Requirement sheet for the block inside the tail of a guitar's body, 6,000 a year.

It joins the two side walls and takes the string anchor and the strap pin. Datum: the tail face on the centre line, at the top's outer face; mm.
- Glued to the top, inner face 3 down, and to the back, inner face 93 down.
- The side walls are 2.5 thick, flush with the tail face, and end 15 either side of the centre line.
- A steel anchor bracket, 36 wide, lies on the tail face down to 42. Its three 2.9 mm tapping screws enter 14 deep, at 7.5 either side of the centre line and 15 down, and on the centre line 32 down.
- A strap pin, 8 across, enters 14 deep, 56 down.
- The bracket presses on the tail with 1,100 N without pause. The strings rise from it to the bridge at 5.6 degrees, so they also lift it with about 107 N. They pull at its hinge, 4.15 above the top's outer face and 24.5 in from the tail face.
- The nearest brace is 103 in.

The block is maple, which holds small screws well. It is sawn and routed to 60 wide, 22 thick and 90 high. The screws and the pin reach 14 mm in, so they end well inside the block.

The string load is compression: 1,100 N over the part of the rib under the bracket, 30 x 39 mm, averages about 1 MPa. The screws keep the bracket in place and hold it down against the strings' lift: 107 N over three screws is some 36 N each, across the shank, without friction under the bracket. The pull also tips the bracket, as the hinge stands above the tail face: about the leg's upper edge, 2 down, 1,095 N x 6.15 mm less 107 N x 24.5 mm leaves about 4,100 N mm, which swings the leg's foot outward. If the lowest screw alone held that, 30 mm below the edge, it would be pulled with some 137 N. If the bracket bears on the top under the hinge instead, the top pushes it up with another 168 N, and each screw takes some 92 N across the shank. Either is little for a 2.9 mm screw 14 deep in maple, which pulls out at about 1,000 N or more. Their pilot holes are 2.1 mm across and 16 deep, so the points never bottom and wedge the wood apart.

The pin's hole is 8.1 mm and goes right through, which leaves a thin gap for glue and an easy hole to drill.

Rebates 2.5 mm deep on either side of a 30 mm rib take the side walls flush, with 15 mm of glue width each.

CAD program (CadQuery, mm):

```python
"""End block."""

import cadquery as cq

DEPTH = 96
PANEL_T = 3
SIDE_T = 2.5
RIM_H = DEPTH - 2 * PANEL_T
BLOCK_W = 60
END_BLOCK_T = 22
RIB_W = 30
BRACKET_SCREW = (2.9, 16)
PILOT = {2: 1.4, 2.2: 1.6, 2.5: 1.8, 2.9: 2.1}
PIN_HOLE = 8.1
PIN_Z = -56
BRACKET_SCREWS = [(-7.5, -15), (7.5, -15), (0, -32)]


def both_sides(points):
    return [*points, *((-x, y) for x, y in reversed(points))]


def block(thickness):
    """A block with rebates for both sides; its outer face is at Y = 0."""
    return (
        cq.Workplane("XY", origin=(0, 0, -PANEL_T))
        .polyline(both_sides([(BLOCK_W / 2, -thickness), (BLOCK_W / 2, -SIDE_T), (RIB_W / 2, -SIDE_T), (RIB_W / 2, 0)]))
        .close()
        .extrude(-RIM_H)
    )


result = (
    block(END_BLOCK_T)
    .copyWorkplane(cq.Workplane("XZ"))
    .pushPoints(BRACKET_SCREWS)
    .circle(PILOT[BRACKET_SCREW[0]] / 2)
    .cutBlind(BRACKET_SCREW[1])
    .copyWorkplane(cq.Workplane("XZ"))
    .pushPoints([(0, PIN_Z)])
    .circle(PIN_HOLE / 2)
    .cutBlind(END_BLOCK_T)
)
```
